Across the top and the bottom of a freezer's door opening, something must bridge the gap between the warm outer shell and the cold inner liner without carrying heat, hold the liner's edge during foaming, and give a clean edge to wipe.

Measure outward from the chamber wall and back from the shell's front face. The shell's flange is 1.9 mm steel, its edge 9 mm outward, its front at 0. The liner is 0.76 mm steel lying directly outside the wall line, its edge 25 mm back. The chamber is 610 mm wide, and matching uprights meet this piece at the corners at 45 degrees. The door gasket's magnetic face starts 14 mm outward; keep clear of it, and within 5 mm ahead of the shell. Service is at -25 to 32 °C, with detergent and ethanol. 6,000 a year.

The section is the same all along and should conduct poorly, so it is a PVC extrusion, sawn at 45 degrees at both ends. It measures 610 mm on the chamber wall line.

A 2 mm wall runs 40 mm back along the chamber side and covers the liner's edge by 15 mm. At the front a lip laps the steel flange by 2 mm and ends 11 mm outward, clear of the gasket's magnet. Behind the flange a barb reaches 0.4 mm past its edge, so the strip pushes on from the front and stays.

The liner goes into a slot 1.0 mm wide, 0.24 mm more than the sheet. Its mouth opens to 1.8 mm, so a long, slightly wavy edge finds its way in. The two steels end about 24 mm apart, with only plastic and foam between them.

The part in CadQuery (millimetres):

```python
"""End breaker."""

import cadquery as cq

T_TRAY = 1.9
IN_W = 610
FRAME = 9  # from the chamber wall to the steel front flange
LINER_FRONT = 25
BREAKER_D = 40


def breaker(t):
    """A barb snaps behind the shell's flange, t thick; a slot takes the liner's edge."""
    f, y = FRAME, LINER_FRONT - 0.2
    barb = [(f - 0.2, 0), (f - 0.2, t + 0.2), (f + 0.4, t + 0.2), (f - 0.6, t + 4), (f - 1.6, t + 4), (f - 1.6, 0)]
    slot = [(0, y - 1.8), (2.8, y - 1.8), (2.8, y + 8), (1.8, y + 8), (1, y + 5), (1, y), (0, y)]
    return [(-2, -2), (f - 4, -2), (f + 2, -0.6), (f + 2, 0), *barb, (0, 0), *slot, (0, BREAKER_D), (-2, BREAKER_D)]


def mitred(length, outline):
    """One side of a frame round the door opening."""
    mitres = (
        cq.Workplane("XZ")
        .polyline([(-length / 2, 0), (length / 2, -length), (length / 2, length)])
        .close()
        .extrude(length, both=True)
    )
    return cq.Workplane("XY").polyline(outline).close().extrude(length, both=True).intersect(mitres)


def make_end_breaker():
    return mitred(IN_W, breaker(T_TRAY))


result = make_end_breaker()
```
